The processor's circuit board stands upright in a desk cube and also carries three switches under the cube's keys. Datum: picture centre, seen from behind.
- Four spacers, with 1.7 mm screws through them, at (±17.8, ±16).
- Locating pegs of 1.1 mm at (±17.8, -11.5) and (±17.8, 13.5).
- Switches at 0 and ±9.4: body 3.5 mm tall, plunger 1 mm out at the top, tip at 19.2, travel 0.3. Each has two 0.65 mm pegs, 2.75 mm apart, one above the other and centred on the body.
- The keys' stop faces rest at 19.5. They must fall about 0.8 mm and then be stopped here, with up to 30 N.
- A silicone pad in each key, of about 18 N/mm, meets the plunger's tip and works the switch.
- Ribs below, at ±17.8, have their tops at -18.85.
- A flex and a lead pass under the lower edge, between -12 and 4, as high as -19.0.
- The case is 42.4 mm wide inside. 50,000 a year.

The top edge does a mechanical job: it is the keys' stop. It lies at 18.7, so a key falls 0.8 mm to reach it, and a plunger pressed home at 18.9 still stands clear above it. The key's silicone pad takes up the difference: it gives at most 0.8 - 0.3 = 0.5 mm, which puts about 9 N on the switch. Most of a hard press, at least 21 N of 30 N, therefore goes into the edge and not into the switch.

The lower edge is at -18.7, 0.15 mm above the ribs, which take the load when the board is pushed down. That makes the board 37.4 mm high; it is 40.2 mm wide. FR4 1 mm thick, etched and routed, carries the edge load.

Screw holes of 1.9 mm leave more play than the 1.2 mm peg holes, so the pegs do the locating. The switches' peg holes are 0.75 mm, centred 16.4 above the datum.

A notch 19 mm wide and 1.6 mm deep keeps the edge 1.9 mm clear of flex and lead.

CAD program (CadQuery, mm):

```python
"""Main board."""

import math
import cadquery as cq

DRAFT = 0.5  # on the long walls along the pull
SLOPE = math.tan(math.radians(DRAFT))
WALL = 1.7
FIT = 0.05  # of bought parts in themselves and in their holes
HEIGHT = 45
ROOM_H = HEIGHT - 2 * WALL
POST_U = 17.8
POST_V = 16
BOARD_HOLE_D = 1.9
KEY_PITCH, KEY_DEPTH = 9.4, 12.3
KEY_FLANGE_T = 1
KEY_LIFT = 0.3
KEY_FALL = KEY_DEPTH * SLOPE  # of the top wall, from the rim to the keys
KEY_V = ROOM_H / 2 - KEY_FALL - KEY_LIFT - KEY_FLANGE_T  # underside of the flange
KEY_US = (KEY_PITCH, 0, -KEY_PITCH)  # volume down, talk, volume up
NOSE_DROP = 0.2
SWITCH_L = 3.5
PLUNGER_OUT = 1
SWITCH_PEG_D, SWITCH_PEG_PITCH = 0.65, 2.75
SWITCH_V = KEY_V - NOSE_DROP - PLUNGER_OUT - SWITCH_L / 2
BOARD_W, BOARD_H, BOARD_T, BOARD_R = 40.2, 37.4, 1, 1
NOTCH_U, NOTCH_W, NOTCH_H, ROUTER_R = -4, 19, 1.6, 0.6  # way for the flex and the microphone lead
PEG_D = 1.1
CARRIER_PEG_V = -11.5
CRADLE_PEG_V = 13.5


def both(u, v):
    return [(-u, v), (u, v)]


# The processor's board, upright under the keys
notch = (
    cq.Workplane("XY")
    .box(NOTCH_W, 2 * NOTCH_H, BOARD_T, centered=(True, True, False))
    .edges("|Z")
    .fillet(ROUTER_R)
    .translate((NOTCH_U, -BOARD_H / 2, 0))
)
board = (
    cq.Workplane("XY")
    .box(BOARD_W, BOARD_H, BOARD_T, centered=(True, True, False))
    .edges("|Z")
    .fillet(BOARD_R)
    .cut(notch)
    .faces(">Z")
    .workplane(origin=(0, 0, 0))
    .rarray(2 * POST_U, 2 * POST_V, 2, 2)
    .hole(BOARD_HOLE_D)
    .pushPoints([(u, SWITCH_V + v) for u in KEY_US for v in (-SWITCH_PEG_PITCH / 2, SWITCH_PEG_PITCH / 2)])
    .hole(SWITCH_PEG_D + 2 * FIT)
    .pushPoints(both(POST_U, CARRIER_PEG_V) + both(POST_U, CRADLE_PEG_V))
    .hole(PEG_D + 2 * FIT)
)

result = board
```
